This is the top and nose of the hood over a concrete screed's generator and cabinet. It joins two 40 mm edge tubes, 658 mm apart at their centres and bent to an 80 mm centre radius. From the upper crease their line runs level for 1,350 mm to the rear, and forward it drops at 50 degrees over 170 mm, then upright to 452 mm below the crease.

A 200 mm snap-in hatch must sit over the fuel filler, 1,080 mm behind the crease, and a work lamp on an M10 stud 135 mm down the slope. Linkage and cables leave through the nose within 61 mm of the middle. A crane's hook has to reach two eyes near the middle, 125 mm ahead of the crease and 212 mm below it. The hood must lift straight off past all of that. It stands in rain, and 200 are wanted each year.

A single sheet follows the tubes over the top, down the slope and down the nose. It is laser cut from DC01, which folds well, and welded to the tubes. They carry the load, so 0.8 mm is enough and the sheet weighs only about 7 kg. Bare DC01 would rust in the rain, so the hood is painted white once it is welded.

Both bends have an inner radius of 100 mm: the tubes' 80 mm centre radius plus half their diameter. The sheet therefore lies on them all along. At the rear a lip of about 22 mm is folded down between the tubes and stiffens the free edge.

A slot 130 mm wide leaves 4 mm beside the outermost cable, of which the edge trim takes 2 mm. It is open at the bottom, so the hood lifts off past the linkage and its cables. Its round upper end reaches to 161 mm down the slope, almost 90 mm above the sling eyes' centres, which leaves room for a hook. It leaves none for a slanting sling: the slot's end lies only about 22 mm behind the eyes, so a sling that leans back more than about 14 degrees is drawn over the sheet's thin edge, and the lamp's front stands just 8 mm behind the eyes. The slot can't reach higher, because the lamp's stud sits just above it. The hood therefore comes off before a crane lifts the machine, and takes the edge and the lamp out of the sling's way. A notice on the slope at each side of the slot says so: "Take off hood before lifting by crane". It is printed on weatherproof film, 150 mm wide and 100 mm high, and stuck on over the white paint. It only warns: a slanting sling with the hood still on will bend the sheet, break the lamp and may itself be cut. The lamp's hole is 10.5 mm and the hatch's 200 mm.

CAD program (build123d, mm):

```python
"""Hood top. Painted white once it is welded to its tubes; then a lifting notice is stuck on at each side of the slot."""

from math import atan2, cos, degrees, radians, sin, tan
from build123d import *

Y = Vector(0, 1, 0)
TUBE = 30
FRAME_Y = 333
FRAME_OUT = FRAME_Y + TUBE / 2
HOOD_T, HOOD_REAR, HOOD_NOSE, HOOD_TOP, HOOD_CREASE, HOOD_CHIN, NOSE_SLOPE = 0.8, -1050, 470, 970, 300, 518, 50
HOOD_IN = FRAME_OUT + 1
EDGE_D = 40
EDGE_BEND = 80
EDGE_Y = HOOD_IN - EDGE_D / 2
SLOT_W, SLOT_DOWN = 130, 226  # the slot's round end is centred so far down the slope
LAMP_DOWN = 135
HATCH_X, HATCH_D = -780, 200  # over the fuel filler


def toward(point, length, angle, aside=0):
    """The point that lies length along a line at angle from point, and aside to its left."""
    a = radians(angle)
    return point[0] + length * cos(a) - aside * sin(a), point[1] + length * sin(a) + aside * cos(a)


HOOD_KNEE = (HOOD_NOSE, HOOD_TOP - (HOOD_NOSE - HOOD_CREASE) * tan(radians(NOSE_SLOPE)))
HOOD_LINE = [(HOOD_REAR, HOOD_TOP), (HOOD_CREASE, HOOD_TOP), HOOD_KNEE, (HOOD_NOSE, HOOD_CHIN)]


def less(point, datum):
    return (point[0] - datum[0], point[1] - datum[1], *point[2:])


def outline(corners, datum=(0, 0)):
    """A face through corners (u, v) or (u, v, radius), measured from datum."""
    spots = [Vector(*less(c, datum)[:2]) for c in corners]
    runs, edges = [], []
    for k, spot in enumerate(spots):
        radius = corners[k][2] if len(corners[k]) > 2 else 0
        back, on = (spots[k - 1] - spot).normalized(), (spots[(k + 1) % len(spots)] - spot).normalized()
        half = radians(back.get_angle(on)) / 2
        runs.append((spot + back * radius / tan(half), spot + on * radius / tan(half)))
        if radius:
            edges.append(Edge.make_three_point_arc(runs[-1][0], spot + (back + on).normalized() * radius * (1 / sin(half) - 1), runs[-1][1]))
    edges += [Edge.make_line(runs[k - 1][1], run[0]) for k, run in enumerate(runs) if (runs[k - 1][1] - run[0]).length > 1e-6]
    face = Face(Wire.combine(edges)[0])
    return face if face.normal_at().Z > 0 else -face


def beside(line, gap):
    """The corners of the line that runs gap to the left of line."""
    ways = [degrees(atan2(b[1] - a[1], b[0] - a[0])) for a, b in zip(line, line[1:])]
    turns = [0, *((b - a + 180) % 360 - 180 for a, b in zip(ways, ways[1:])), 0]
    return [(*toward(p, -gap * tan(radians(turn / 2)), way, gap), turn) for p, way, turn in zip(line, [ways[0], *ways], turns)]


def folded(line, t, r, datum=(0, 0)):
    """The section of a sheet, t thick, whose middle follows line; r is the inner radius, or one for each bend."""
    radii = [0, *(r if isinstance(r, list) else [r] * (len(line) - 2)), 0]
    skins = [[(u, v, radius and radius + t * (turn * side < 0)) for (u, v, turn), radius in zip(beside(line, side * t / 2), radii)] for side in (1, -1)]
    return outline(skins[0] + skins[1][::-1], datum)


def at(point, y=0):
    return Vector(point[0], y, point[1])


def slope_plane(down):
    """The hood's sloping outer face, down from its crease; x runs downhill."""
    hill = Vector(cos(radians(NOSE_SLOPE)), 0, -sin(radians(NOSE_SLOPE)))
    return Plane(origin=at(HOOD_LINE[1]) + hill * down, x_dir=hill, z_dir=hill.cross(Y))


datum = HOOD_LINE[1]
line = [p[:2] for p in beside(HOOD_LINE, -HOOD_T / 2)]
lip_x, to_own = HOOD_REAR - 2.5 * HOOD_T, Pos(-at(datum))
with BuildPart() as top:
    extrude(Plane.XZ * folded(line, HOOD_T, EDGE_BEND + EDGE_D / 2, datum), EDGE_Y, both=True)
    extrude(Plane.XZ * folded([(lip_x, HOOD_TOP - 22), (lip_x, line[0][1]), (HOOD_REAR + 10, line[0][1])], HOOD_T, HOOD_T, datum), EDGE_Y - EDGE_D / 2, both=True)
    with Locations(to_own * slope_plane(SLOT_DOWN).location):
        Cylinder(SLOT_W / 2, 40, mode=Mode.SUBTRACT)
        Box(400, SLOT_W, 600, align=(Align.MIN, Align.CENTER, Align.CENTER), mode=Mode.SUBTRACT)
    with Locations(to_own * slope_plane(LAMP_DOWN).location):
        Cylinder(10.5 / 2, 10, mode=Mode.SUBTRACT)
    with Locations((HATCH_X - datum[0], 0, 0)):
        Cylinder(HATCH_D / 2, 10, mode=Mode.SUBTRACT)

result = top.part
```
